This upright carries a machine's swivelling control panel and leads its cables up from the floor. Heights are from the floor.

- It stands on a flat steel base whose top is at 15 mm.
- At 903 mm it meets a pivot of 50 mm outside diameter. The pivot's tail, 43.5 mm across and 15 mm long, goes down inside it.
- A hose fitting with a 32 mm body enters from the back at 90 mm.
- A 12 mm cable runs from there up through the pivot.
- Load: 300 N at 1,340 mm, from any direction.
- Indoors, painted.
- 30 a year.

Cables inside and a pull from any side both call for a round tube. A 50 x 3 mm one in S235 is flush with the pivot, and its 44 mm bore takes the pivot's tail with 0.25 mm a side, which centres it for welding.

It is sawn to 888 mm, from the base to the pivot. The only other work is one 32 mm hole at the back, 75 mm above the lower end.

That hole is the weakest place. The pull makes 300 x 1.25 = 375 N m there, and the cut section has a modulus of about 2,170 mm³ in its weakest direction, 18° off straight to the back or front, so its edge sees 173 MPa against a yield of 235. The fitting, once welded in, gives some of that strength back. At the foot, where the tube is whole, the stress is 81 MPa.

The part in CadQuery (millimetres):

```python
"""Pendant post."""

import cadquery as cq

PENDANT_Z = 1020
HOSE_Z = 90
PENDANT_POST = (50, 3)
PENDANT_BASE = (460, 15)
SPIGOT = 95

POST_TOP = PENDANT_Z - 22

post = (
    cq.Workplane("XY", origin=(0, 0, PENDANT_BASE[1]))
    .circle(PENDANT_POST[0] / 2)
    .circle(PENDANT_POST[0] / 2 - PENDANT_POST[1])
    .extrude(POST_TOP - SPIGOT - PENDANT_BASE[1])
)
hose_hole = cq.Workplane("XZ", origin=(0, PENDANT_POST[0] / 2, HOSE_Z)).circle(32 / 2).extrude(18)

result = post.cut(hose_hole)
```
